- Keeps lint out between a robot's cast forearm and a plastic side cover, one on each side of the forearm.
- Datum: centre of the cover's front round end; x forward, z up, in mm.
- Both faces are flat, with a long round-ended outline: 47.7 radius about x = 0 and x = −138.
- The cover's rim is 2.5 wide, along that outline.
- Six M4 screws at (−108, ±41.5), (−38, ±41.5) and (32, ±27).
- The cover is drawn up to 0.8 from the casting.
- Some grease and oil mist; covers are opened for service and closed again.
- IP40. 2,000 a year.

At 2,000 a year a flat seal is cheapest stamped from sheet with a steel-rule die; a moulded cord would need a mould, and a groove in the cover's rim. NBR stands the grease.

The sheet is 1 mm thick and is squeezed to 0.8 mm, a fifth, which closes small unevenness without bowing a plastic cover much where 80 mm of rim or less lies between screws.

Round the rear end the brief's six screws miss this: they leave 210 mm of rim there without one. Solid NBR takes about 1 MPa for that squeeze, so 2.5 N per mm of rim, or some 500 N; a cover held only at x = −108 bows up instead and leaves unevenness open to lint. So the gasket takes two more M4 screws at (−170, ±27), placed like the front pair and with the same eyes and holes, which leaves 72 mm of rim or less between screws there. One screw in the middle would leave 105 mm, which is too long. Cover and casting need the two screws as well. Their designers are asked, before the die is made, for two more holes in each cover, seated like the front pair's, and two more M4 threads, 9 mm deep, in each side of the casting; without them the rear end stays open to lint.

The band follows the outline and is 6 mm wide. The rim covers only 2.5 mm of that; the rest makes the thin loop easy to handle and to lay. The screws stand at the band's inner edge, so each has a round eye of 6 mm radius with a 4.5 mm hole, which leaves at least 3.5 mm of rubber round it. The screws also hold the gasket in place, so it needs no glue and comes off with the cover.

The model, in FreeCAD:

```python
"""Wrist gasket, lying flat: x is forward, y is the brief's z, and the thickness runs along z.
The origin lies 366 mm behind the brief's datum."""

import FreeCAD as App
import Part
from FreeCAD import Vector

FOREARM_L = 366
CLEARANCE = {2.5: 2.9, 3: 3.4, 4: 4.5, 5: 5.5, 6: 6.6, 8: 9, 10: 11, 12: 13.5}
FOREARM_SIDE = ((FOREARM_L, 0, 49), (228, 0, 49))
WRIST_COVER_SCREWS = [(258, 41.5, 90), (328, 41.5, 90), (398, 27, 40), (398, -27, -40), (328, -41.5, -90), (258, -41.5, -90),
                      (196, -27, -140), (196, 27, 140)]  # the last two hold the rear end down
GASKET_T = 1
GASKET_W = 6


def band(circles, inset=0.0):
    """A face that runs anticlockwise round two equal circles (u, v, radius), the front one first."""
    (u0, v, r), (u1, _, _) = circles
    r -= inset
    a, b = Vector(u0, v - r, 0), Vector(u0, v + r, 0)
    c, d = Vector(u1, v + r, 0), Vector(u1, v - r, 0)
    edges = [
        Part.Arc(a, Vector(u0 + r, v, 0), b).toShape(),
        Part.LineSegment(b, c).toShape(),
        Part.Arc(c, Vector(u1 - r, v, 0), d).toShape(),
        Part.LineSegment(d, a).toShape(),
    ]
    return Part.Face(Part.Wire(edges))


def discs(places, r):
    """Upright cylinders through the gasket's thickness, each with its seam turned outward."""
    return [Part.makeCylinder(r, GASKET_T, Vector(x, y, 0)).rotated(Vector(x, y, 0), Vector(0, 0, 1), angle)
            for x, y, angle in places]


outer = band(FOREARM_SIDE, 1.3)
inner = band(FOREARM_SIDE, 1.3 + GASKET_W)
screws = WRIST_COVER_SCREWS

opening = inner.extrude(Vector(0, 0, GASKET_T)).cut(discs(screws, 6))
part = outer.extrude(Vector(0, 0, GASKET_T)).cut(opening)
part = part.cut(discs(screws, CLEARANCE[4] / 2))

result = part
Part.show(result)
```
